The steel funnel of a mobile filter hangs in its frame by a clamp round the wall. The funnel must first settle on a seal below, at whatever height that gives, and only then be gripped.

- **Funnel:** smooth cylinder, 354 mm outside. Its rim, 368 mm across, stays 3 mm above the clamp.
- **Load:** 350 N with the funnel full, held without a ledge or any hole in the wall.
- **Closing:** by hand at the front, at 0.7 N m. Slackened, it lets the funnel slide.
- **Arms:** two 22 mm steel tubes, welded on at left and right, cut to suit. The frame holds them 215 mm from the funnel's axis.
- **Front rail:** 22 mm tube running across, its axis 215 mm from the funnel's axis and 24 mm below the arms' axes. It must not be touched.
- **Cleaning:** water and ethanol.
- **Tooling:** 500 a year; large press tools are ruled out.

With no ledge allowed, friction has to carry the funnel, so this is a split band with two ears and a bolt. At 0.7 N m an M5 bolt pulls about 0.7 / (0.2 × 0.005) = 700 N. Friction on the wall, taken as 0.15, uses up some of that pull on the way round: at the back, 173° or 3.02 rad from each ear, about 700 × e^(−0.15 × 3.02) = 445 N is left. What the wall takes up on the two sides is the grip, about 2 × (700 − 445) = 510 N, against 350 N.

The band is 304 strip, laser cut, bent at the ears and rolled, which needs no special press tool. It welds readily to the steel arms.

**Thickness, 4 mm.** The ears decide it. The bolt pulls about 18 mm out from the middle of the band's thickness, so the root sees 700 × 18 / (34 × 4² / 6) = 140 MPa. At 3 mm it would be about 250 MPa, above yield.

**Width, 34 mm.** This leaves 6 mm above and below each 22 mm arm for its weld.

**Ears.** They stand 15 mm apart, which gives room to close, and have a 5.5 mm hole for the bolt. Their corners are rounded to 5 mm, which leaves about 3 mm to the front rail; square corners would leave about 1 mm.

The model, in OpenSCAD:

```openscad
// Hoop.

$fn = 360;

FUNNEL_R = 175;
SHEET = 2;
HOOP_R = FUNNEL_R + SHEET;
HOOP_W = 34;
HOOP_T = 4;
HOOP_BEND = 5;
HOOP_FLAT = 6;
EAR_GAP = 15;
EAR_END = 205;
EAR_BOLT = 196;
M5_CLEAR = 5.5;
eps = 0.1;

// Height of a circle's underside, from its centre, at r to the side.
function below(radius, r) = -sqrt(radius^2 - r^2);

EAR_REACH = norm([HOOP_R + HOOP_T + HOOP_BEND, HOOP_FLAT]); // to the centre of an ear's bend
EAR_X = EAR_GAP / 2 + HOOP_T + HOOP_BEND;
EAR_Y = -below(EAR_REACH, EAR_X);
EAR_ANGLE = acos(EAR_X / EAR_REACH) - asin(HOOP_FLAT / EAR_REACH);

// Points along an arc, both ends included.
function arc(centre, r, start, size) =
    let (n = ceil($fn * abs(size) / 360))
    [for (i = [0:n]) let (a = start + size * i / n) centre + r * [cos(a), sin(a)]];

// The strip's line from ear to ear, t out from its inner face.
function strip(t) = concat(
    [[-EAR_GAP / 2 - t, EAR_END]],
    arc([-EAR_X, EAR_Y], HOOP_BEND + HOOP_T - t, 0, -EAR_ANGLE),
    arc([0, 0], HOOP_R + t, 180 - EAR_ANGLE, 180 + 2 * EAR_ANGLE),
    arc([EAR_X, EAR_Y], HOOP_BEND + HOOP_T - t, 180 + EAR_ANGLE, -EAR_ANGLE),
    [[EAR_GAP / 2 + t, EAR_END]]
);

module band() {
    inner = strip(0);
    outer = strip(HOOP_T);
    polygon(concat(inner, [for (i = [len(outer) - 1:-1:0]) outer[i]]));
}

// Seen along x: the full width, the ears' rounded corners and the bolt hole.
module side_view() {
    low = HOOP_R + HOOP_T + eps;
    difference() {
        hull() {
            translate([-low, -HOOP_W / 2])
                square([low + EAR_END - HOOP_BEND, HOOP_W]);
            for (side = [-1, 1])
                translate([EAR_END - HOOP_BEND, side * (HOOP_W / 2 - HOOP_BEND)])
                    circle(HOOP_BEND);
        }
        translate([EAR_BOLT, 0])
            circle(M5_CLEAR / 2);
    }
}

intersection() {
    linear_extrude(HOOP_W + 2 * eps, center = true)
        band();
    rotate([90, 0, 90])
        linear_extrude(2 * (HOOP_R + HOOP_T + eps), center = true)
            side_view();
}
```
